This is the emergency stop on top of a robotic mower, found at a glance and hit with a flat hand, at up to 200 N. It swings on a 3 mm pin, 7.5 mm above the floor of a tray in the lid; lugs hold the pin from 16 to 20 mm on each side of the middle. The tray reaches 74 mm ahead of the pin, 11 mm behind it and 41 mm to each side. A spring 10 mm across stands on its floor, 45 mm ahead of the pin, and gives 5 N at a length of 21.3 mm. The button carries a magnet of 8 x 4 mm, 58 mm ahead and 19 mm to the right, with its underside 10.5 mm below the floor in a sump 15 mm wide. The magnet must sink at least 2.5 mm. Sun and rain; 20,000 a year.

The button should be large, so it nearly fills the tray: 67 x 80 mm at its hem, with its top 23.5 mm above the floor. It is a hollow moulding with walls of 2 to 2.4 mm, but 1.6 mm at the foot of the rear slope and under the grooves, in red ASA, which keeps its colour in the sun. Five shallow grooves mark the front.

The hem's front edge hangs 5.5 mm above the floor, 73 mm from the pin. It lands after 4.3 degrees, when the magnet has sunk 4.3 mm, well past the 2.5 mm. The edge also takes over half of a blow on the middle of the top. At the top's rear edge, 19 mm ahead of the pin, 200 N put 148 N on the hinge, or 7 MPa between the pin and two ears 3.6 mm thick.

The ears run between the lugs and end in toes behind the pin. These meet the floor and stop the button on its way up, so it needs no catch. A hollow post holds the magnet, and a short tube centres the spring.

The model, in CadQuery:

```python
"""Stop button, in the mower's coordinates: x runs to the rear, y to the right, z up from the lawn. The pin is at x = 17, z = 207.5, and the tray's floor at z = 200."""

import math
import cadquery as cq

SIDES = (-1, 1)
DRAFT = 1
CORNER_R = 1
STOP_ROWS = ((205.5, -56, 11, 40), (215.5, -51, 8, 33), (223.5, -47, -2, 26))  # z, from x, to x, half width
STOP_PIN = (17, 0, 207.5)
STOP_FLOOR = 200
STOP_WALL = 2.2
STOP_EYE = 3.2
STOP_EAR_Y = (12, 15.6)
STOP_SPRING_X = -28
STOP_MAGNET, STOP_MAGNET_SIZE = (-41, 19, 189.5), (8, 4)  # north up


def plan(x0, x1, half, z, r):
    """A rectangle with round corners, level at height z."""
    return (
        cq.Workplane("XY", origin=(0, 0, z))
        .moveTo(x1, r - half)
        .lineTo(x1, half - r)
        .tangentArcPoint((x1 - r, half), relative=False)
        .lineTo(x0 + r, half)
        .tangentArcPoint((x0, half - r), relative=False)
        .lineTo(x0, r - half)
        .tangentArcPoint((x0 + r, -half), relative=False)
        .lineTo(x1 - r, -half)
        .tangentArcPoint((x1, r - half), relative=False)
        .close()
        .val()
    )


def peg(x, y, z0, z1, d, draft=DRAFT):
    """A round boss or core pin, d across at z0, that narrows by its draft toward z1."""
    length = abs(z1 - z0)
    return cq.Solid.makeCone(d / 2, d / 2 - length * math.tan(math.radians(draft)), length, cq.Vector(x, y, z0), cq.Vector(0, 0, z1 - z0))


def rib(x0, x1, y0, y1, z0, z1, draft=0.6):
    """A rib or pad with its root at z0, drafted toward z1."""
    lean = abs(z1 - z0) * math.tan(math.radians(draft))
    (x0, x1), (y0, y1) = sorted((x0, x1)), sorted((y0, y1))
    return between(*(
        cq.Wire.makePolygon([cq.Vector(x0 + k, y0 + k, z), cq.Vector(x1 - k, y0 + k, z), cq.Vector(x1 - k, y1 - k, z), cq.Vector(x0 + k, y1 - k, z)], close=True)
        for z, k in ((z0, 0), (z1, lean))
    ))


def between(*wires):
    """The ruled solid through some wires."""
    return cq.Solid.makeLoft(list(wires), True)


(z0, front, _, _), (z1, top_front, _, _) = STOP_ROWS[0], STOP_ROWS[-1]
(pin_x, _, pin_z), (x, y, magnet_z), roof = STOP_PIN, STOP_MAGNET, z1 - STOP_WALL
face = cq.Plane(origin=(front, 0, z0), xDir=(0, -1, 0), normal=(z0 - z1, 0, top_front - front))
(inside, outside), ear_y, (magnet_d, magnet_h) = STOP_EAR_Y, sum(STOP_EAR_Y) / 2, STOP_MAGNET_SIZE
ear = [(8.8, z0), (10, z0 - 2), (pin_x + 4, z0 - 2.5), (pin_x + 6, STOP_FLOOR), (pin_x + 8.9, STOP_FLOOR), (pin_x + 9, z0), (pin_x + 2.5, pin_z + 3.5), (8, pin_z + 3.5)]

button = cq.Workplane(obj=between(*(plan(x0, x1, half, z, 3) for z, x0, x1, half in STOP_ROWS)))
button = button.faces(">Z").edges().fillet(1.5)

for s in SIDES:  # hinge ears, whose toes stop it on its way up
    cheek = [(inside, STOP_FLOOR), (outside, STOP_FLOOR), (outside + 0.1, z0), (outside, pin_z + 4), (inside, pin_z + 4), (inside - 0.1, z0)]
    cheeks = cq.Workplane("YZ").polyline([(s * v, z) for v, z in cheek]).close().extrude(40)
    button = button.union(cq.Workplane("XZ").polyline(ear).close().extrude(20, both=True).intersect(cheeks))

room = [plan(x0 + 2.7, x1 - 2.5, half - 2.7, z, 2) for z, x0, x1, half in (*STOP_ROWS[:2], (roof, -48, 0, 28))]
button = button.cut(cq.Workplane(obj=between(*room[:2]))).cut(cq.Workplane(obj=between(*room[1:])))
for k in range(-2, 3):
    groove = rib(k * 11 - 1.5, k * 11 + 1.5, -2, 23, 1, -0.8, 15)
    button = button.cut(cq.Workplane(obj=groove.moved(cq.Location(face))))

# gussets ahead of the ears, the spring's seat and the magnet's post
gusset = (
    cq.Workplane("XZ")
    .polyline([(-14, roof + 0.5), (-1, roof + 0.5), (7, 215), (9.6, z0), (4, z0)])
    .close()
    .extrude(20, both=True)
)
for s in SIDES:
    button = button.union(gusset.intersect(cq.Workplane(obj=rib(-20, 20, s * (ear_y - 1), s * (ear_y + 1), roof + 1, z0 - 1))))


def under_roof(edge):
    """The edges round the ceiling, and those where the gussets run down the sloping rear wall."""
    c = edge.Center()
    return abs(c.z - roof) < 0.01 or (0 < c.x < 3 and abs(c.y) < ear_y + 1.2 and STOP_ROWS[1][0] + 0.5 < c.z < roof)


button = button.edges().filter(under_roof).fillet(0.8 * CORNER_R)
button = button.union(cq.Workplane(obj=peg(STOP_SPRING_X, 0, roof + 1, roof - 5, 8)))
button = button.union(cq.Workplane(obj=peg(x, y, magnet_z, roof + 1, magnet_d + 2.6, -DRAFT)))

seat, top = magnet_d / 2 + 0.08, magnet_z + magnet_h
bore = (
    cq.Workplane("XZ", origin=(x, y, 0))
    .polyline([(0, magnet_z), (seat, magnet_z), (seat, top), (seat - 0.3, top), (seat - 0.8, roof), (0, roof)])
    .close()
    .revolve(360, (0, 0, 0), (0, 1, 0))
)
eye = cq.Workplane("XZ", origin=STOP_PIN).circle(STOP_EYE / 2).extrude(20, both=True)
button = button.cut(cq.Workplane(obj=peg(STOP_SPRING_X, 0, roof - 5, roof, 4.6))).cut(bore).cut(eye)

result = button
```
